A drone's battery pack, 146 × 62 × 36 mm and 0.62 kg, hangs under a flat tray 62 mm wide. Two 20 mm straps, 35 mm either side of the middle, go round tray and pack together. At each strap something must sit between them to keep the pack from slipping and to soften landings. Screw heads stand up to 2.4 mm below the tray and must not touch the pack. The tray has openings that end 17 mm from its middle and begin again at 55 mm. With two at each pack, 160 are needed a year.

The pad has to give a little, grip, and hold the pack off the screw heads. Foam 6 mm thick does this: uncompressed, it leaves 3.6 mm between the tallest head and the pack, so the strap can squeeze it well before anything touches.

A landing drives the hanging pack down on its straps, away from the pad under the tray, which cushions only the rebound. So a second pad of the same size lies at each strap, between the strap and the pack's underside, and the pack comes down on 6 mm of foam instead of a bare strap. That makes four at each pack and 320 a year, twice the brief's count. The strap then runs 6 mm lower, still more than 60 mm above the docked parcel. Its loop must be up to 12 mm longer, which is asked of the strap's designer.

Along the pack it measures 28 mm, so the 20 mm strap presses wholly on it with 4 mm over at each side. Centred on the strap it lies from 21 to 49 mm, so the upper pad is on solid tray between the openings. Across the pack it is 56 mm, 3 mm short of each edge. The corners are rounded to 3 mm so that they do not lift.

It is laser-cut from sheet foam, which needs no die at this number. The upper pad sticks to the tray and the lower one to the strap, so that both stay put when the pack is changed.

CAD program (FreeCAD, mm):

```python
"""Pack pad. Two at each strap: one under the tray, one under the pack."""

import FreeCAD as App
import Part
from FreeCAD import Vector

PACK_W = 62
PAD_T = 6


def pack_pad(thickness):
    plate = Part.makeBox(PACK_W - 2 * 3, 2 * 14, thickness, Vector(3 - PACK_W / 2, -14, 0))
    corners = [e for e in plate.Edges if abs(e.CenterOfMass.z - thickness / 2) < 1e-6]
    return plate.makeFillet(3, corners)


result = pack_pad(PAD_T)
Part.show(result)
```
